At 30,000 rpm this disc carries the two clutch shoes of a model engine and evens out its idle. Zero is your rear face, toward the engine; forward is positive.

It is clamped on a split brass collet, whose cone is 9.6 mm across at zero and narrows by 1.4 mm in 5 mm. The crank's M6 thread begins at 4.5, and the nut there must press on your part, not on the crank's step. Two 2.5 mm steel pegs, pressed in 8.8 mm from the axis on opposite sides, hold the shoes. These sweep to a radius of 12.8 mm.

The base plate lies 18 mm below the crank. Each peg stands 7 mm proud of your front face, sees up to 200 N outward halfway along that length, and passes its half of 0.3 N m. Balance matters. 10,000 a year, please.

Speed makes balance the first concern, so the disc is turned from bar, with its conical bore cut in the same chucking as the rim. The two peg holes are reamed opposite each other and cancel out.

It is 5 mm thick, which puts the front face 0.5 mm past the start of the thread, so the nut clamps the cone. At 31 mm across it covers the shoes and clears the plate by 2.5 mm.

The rim runs at 49 m/s. Density × speed² is 2,700 × 49², about 6 MPa, so aluminium 6061-T6 has ample strength. Steel would weigh three times as much and slow the engine's response. A peg's 200 N acts 6 mm from the middle of its hole, so it presses hardest at the hole's edge: 200 / (2.5 × 5) + 6 × 1,200 / (2.5 × 5²), about 130 MPa, which the alloy still bears. Between peg hole and cone at least 2.7 mm of metal remains. Both rim edges are chamfered 0.5 mm.

The model, in build123d:

```python
"""Flywheel."""

from build123d import *

FLYWHEEL_T = 5
FLYWHEEL_D = 31
PEG_R = 8.8
XY = Plane.XY
XZ = Plane.XZ
SIDES = (1, -1)


def outline(points, r=0):
    """A flat face through points; a third number is that corner's radius, else r."""
    corners = [Vector(*p[:2]) for p in points]
    turn = sum(a.cross(b).Z for a, b in zip(corners, corners[1:] + corners[:1]))
    face = Face(Wire.make_polygon(corners if turn > 0 else corners[::-1]))
    for p, corner in zip(points, corners):
        if radius := (p[2] if len(p) > 2 else r):
            face = face.fillet_2d(radius, [face.vertices().sort_by_distance(corner)[0]])
    return face


def cylinder(a, b, d, d_end=None):
    way = Vector(b) - Vector(a)
    plane = Plane(a, z_dir=way)
    return Solid.make_cone(d / 2, d_end / 2, way.length, plane) if d_end else Solid.make_cylinder(d / 2, way.length, plane)


def drill(holes):
    """Each hole is (mouth, floor, diameter)."""
    add([cylinder(*hole) for hole in holes], mode=Mode.SUBTRACT)


def spun(profile, plane=XY):
    """A profile of (radius, height), or its face, turned about the plane's normal."""
    face = outline(profile) if isinstance(profile, list) else profile
    return Solid.revolve(face.moved(XZ.location), 360, Axis.Z).moved(plane.location)


FLYWHEEL_CONE = (9.6, 8.2)
PEG_D = 2.5

with BuildPart() as part:
    add(spun([(FLYWHEEL_CONE[0] / 2, 0), (FLYWHEEL_D / 2 - 0.5, 0), (FLYWHEEL_D / 2, 0.5), (FLYWHEEL_D / 2, FLYWHEEL_T - 0.5), (FLYWHEEL_D / 2 - 0.5, FLYWHEEL_T), (FLYWHEEL_CONE[1] / 2, FLYWHEEL_T)]))
    drill([((s * PEG_R, 0, 0), (s * PEG_R, 0, FLYWHEEL_T), PEG_D) for s in SIDES])

result = part.part
```
